- Purpose: with a second half, keeps eight bearing balls evenly spaced. The halves meet on the plane of the ball centres and can only be joined once the balls are in.
- Balls: 7.938 mm, every 45° on a 34.5 mm circle.
- Room, measured from the bearing's axis and ball plane: inner ring 29.6 mm across, outer ring 39.4 mm across, seal floor 5.3 mm from the plane. Touch none of them.
- Motion: goes round at 0.385 of shaft speed, about 1,890 rpm at most. It carries only the push of the balls.
- Surroundings: lithium grease, −20 to 100 °C.
- 400,000 a year, at low cost.

At 400,000 a year and with light loads, a pressing from 0.5 mm DC01 strip is enough. Both halves come from the same tool.

The band is 3.8 mm wide, centred on the ball circle, which leaves 0.55 mm to each ring. Each pocket is a dome of 4.15 mm radius, 0.18 mm bigger than the ball. The cage can therefore float by 0.18 mm on the balls along the bearing's axis. Towards the rings it can move further, by up to 0.38 mm, because the band's edges cut the domes off and the balls can shift along their circle. That is still less than the 0.55 mm to each ring, so it never reaches one. The domes stand 4.65 mm high, 0.65 mm short of the seals.

Flats between the pockets carry eight 1.1 mm holes on the ball circle for 1 mm rivets, with 1.35 mm of metal to each edge. Riveting needs access only from the two sides, which are open until the seals go in. The holes are pierced after the pockets are pressed, because the forming would pull them out of place.

CAD program (FreeCAD, mm):

```python
"""Cage half."""

import math

import FreeCAD as App
import Part
from FreeCAD import Vector

balls = 8
ball_d = 7.938
pitch_r = 17.25
cage_band = 3.8
cage_t = 0.5
pocket_r = 4.15
rivet_hole = 1.1
rivet_places = [
    App.Rotation(Vector(0, 0, 1), (i + 0.5) * 360 / balls).multVec(Vector(pitch_r, 0, 0))
    for i in range(balls)
]


def on_arc(center, radius, angle):
    """Point of a circle in the XZ plane, at that angle from +x towards +z."""
    return center + Vector(radius * math.cos(angle), 0, radius * math.sin(angle))


def cage_form(lift):
    """All that lies under the cage strip's face at that height above its flats: a disc with a dome for each ball."""
    origin = Vector(0, 0, 0)
    dome_r = pocket_r + lift
    fillet_r = 2 * cage_t - lift
    # the fillet runs from the flat to the ball's dome
    angle = math.asin(2 * cage_t / (pocket_r + 2 * cage_t))
    fillet_center = on_arc(origin, dome_r + fillet_r, angle)
    flat_end = Vector(fillet_center.x, 0, lift)
    dome_end = on_arc(origin, dome_r, angle)
    top = Vector(0, 0, dome_r)

    outline = Part.makePolygon([
        top,
        Vector(0, 0, lift - 6),
        Vector(11 / 2, 0, lift - 6),
        Vector(11 / 2, 0, lift),
        flat_end,
    ])
    fillet_mid = on_arc(fillet_center, fillet_r, angle / 2 + math.radians(225))
    dome_mid = on_arc(origin, dome_r, (angle + math.pi / 2) / 2)
    section = Part.Wire(outline.Edges + [
        Part.Arc(flat_end, fillet_mid, dome_end).toShape(),
        Part.Arc(dome_end, dome_mid, top).toShape(),
    ])
    dome = Part.Face(section).revolve(origin, Vector(0, 0, 1), 360)
    dome.translate(Vector(pitch_r, 0, 0))

    disc = Part.makeCylinder(pitch_r + 12, 8, Vector(0, 0, lift - 8))
    domes = [dome.rotated(origin, Vector(0, 0, 1), i * 360 / balls) for i in range(balls)]
    return disc.multiFuse(domes).removeSplitter()


cage = Part.makeCylinder(pitch_r + cage_band / 2, ball_d)
cage = cage.cut(Part.makeCylinder(pitch_r - cage_band / 2, ball_d))
for place in rivet_places:
    cage = cage.cut(Part.makeCylinder(rivet_hole / 2, ball_d, place))
cage = cage.common(cage_form(cage_t))
cage = cage.cut(cage_form(0))

result = cage
Part.show(result)
```
